- Bearing for the finger joints of a robotic hand, where a hardened 2.5 mm pin turns in a metal lug.
- 32 of the 34 sit in lugs 2.0 mm thick. The lug's end round the pin is 5.0 mm across at the smallest. The other two sit at the faces of a 6 mm wide hub.
- Neighbouring parts pass 0.1 mm from the lug's faces.
- Lugs are steel or aluminium and can be bored to suit.
- Motion: part turns, up to about 95°, many times an hour.
- Load on the worst one: 1 kN at rest, 350 N in a full grip.
- Greased once, at assembly. Dry rooms.
- 27,200 a year.

A hard pin needs a softer partner, above all in the aluminium lugs, so each lug gets a plain phosphor bronze bush, turned from bar.

There is no space for a flange with neighbours 0.1 mm away. The bush is therefore a straight sleeve 2.0 mm long, flush with the lug, and held by a press fit: 3.52 mm outside in a 3.5 mm hole. That leaves 0.75 mm of metal round it in the smallest lug. A 0.2 mm chamfer at one end starts it squarely.

Pressing closes the bore, so it is turned to 2.55 mm to leave the pin a running fit afterwards.

The pressure is high: 1,000 / (2.5 × 2.0) = 200 MPa at rest and 70 MPa in a full grip. Bronze bears the first without motion; wear under the second must be proved by a life test.

The model, in build123d:

```python
"""Pivot bush."""

from build123d import *

RUN = 0.03  # play of a pin or rod in its bore
TIGHT = 0.01  # of a press fit, and the play of a ground pin that doesn't turn
SIDE_PLAY = 0.1  # between the layers of a joint
PIN_D, BUSH_D = 2.5, 3.5
PIN_BORE = PIN_D + RUN
PIVOT_BORE = PIN_BORE + 2 * TIGHT  # a pivot bush closes by its interference as it is pressed in
LINK_T = 1
LINK_GAP = 3.9
DRIVE_BUSH_L = LINK_GAP + 2 * LINK_T
FORK_GAP = DRIVE_BUSH_L + 2 * SIDE_PLAY
FORK_W = 10.1
BUSH_L = (FORK_W - FORK_GAP) / 2


def bush_profile(bore, seat, length):
    outer = seat / 2 + TIGHT
    return [(bore / 2, 0), (outer, 0), (outer, length - 0.2), (outer - 0.2, length), (bore / 2, length)]


bore = PIVOT_BORE
seat = BUSH_D
length = BUSH_L

with BuildPart() as bush:
    with BuildSketch(Plane.XZ):
        Polygon(*bush_profile(bore, seat, length), align=None)
    revolve(axis=Axis.Z)

result = bush.part
```
